Under the port latch of a boat's hatch lid sits the finger that pulls the lid down. The spindle makes a quarter turn, anticlockwise to shut as seen from above.

The spindle ends below a shoulder in a 6 mm square, 5.9 mm long, with an M4 screw and a 9 mm washer under it. When the latch is shut, the shoulder is level with the underside of the hatch's aluminium rim. The rim's edge then lies 15.5 mm from the spindle's axis, and a wall follows at 25 mm.

Before latching, the lid rests on its foam seal 4 mm higher. The finger must get under the rim from there and draw the lid down by hand force alone. Shut, it holds 75 N. It lives in damp air and must not rust. We need 200 a year.

The lid starts 4 mm too high, so the finger needs a ramp rather than a flat top. I cut a fan from 6 mm stainless 316 by laser and grind the ramp on it. The ramp falls 4.9 mm to the leading corner, which passes under the rim with 0.9 mm to spare and draws the lid down over 45° of turn.

The 6 mm is set twice: the ramp leaves about 1 mm at its thin corner, and the plate stands just proud of the 5.9 mm square, so the washer clamps it tight. Sheet sold as 6 mm may run 0.2 mm thin; the washer would then land on the square and leave the finger loose, so the sheet must measure at least 5.95 mm. Strength is no issue at 75 N.

The tip reaches 21.5 mm, 6 mm past the rim's edge and 3.5 mm short of the wall. The fan is wider on its trailing side, which keeps a level patch about 7 mm long under the rim, so that the shut latch does not rest on the slope. The square hole is 6.2 mm. The ramp's side suits anticlockwise shutting only.

The part in CadQuery (millimetres):

```python
"""Port cam."""

import cadquery as cq

LATCH_SQUARE = 6
CAM_T, CAM_HUB, CAM_REACH, CAM_LEAD, CAM_TRAIL = 6, 8.5, 21.5, 9, 11.5  # a fan: its half widths at the tip
CAM_LAND, CAM_RAMP, CAM_RAMP_TURN = 8.5, 24, 45  # the ramp falls from this far out, 4.9 mm to the leading corner


def cam_shape():
    """It shuts clockwise. The ramp gets under the hatch's rim with the lid still up on its seal, and draws it down over 45 degrees."""
    fan = (
        cq.Workplane("XY")
        .polyline([(0, -CAM_HUB), (CAM_REACH + 2, -CAM_LEAD), (CAM_REACH + 2, CAM_TRAIL), (0, CAM_HUB)])
        .close()
        .extrude(CAM_T)
        .intersect(cq.Workplane("XY").circle(CAM_REACH).extrude(CAM_T))
        .edges("|Z")
        .filter(lambda e: e.Center().x > CAM_HUB and abs(e.Center().y) > 1)
        .fillet(2)
    )
    hub = cq.Workplane("XY").circle(CAM_HUB).extrude(CAM_T)
    square = cq.Workplane("XY").rect(LATCH_SQUARE + 0.2, LATCH_SQUARE + 0.2).extrude(CAM_T)
    ramp = (
        cq.Workplane("XY")
        .box(80, 80, 40, centered=(True, True, False))
        .rotate((0, 0, 0), (0, 1, 0), CAM_RAMP)
        .translate((CAM_LAND, 0, CAM_T))
        .rotate((0, 0, 0), (0, 0, 1), -CAM_RAMP_TURN)
    )
    return fan.union(hub).cut(square).cut(ramp)


# the port cam is the starboard one's twin
result = cam_shape().mirror("XZ")
```
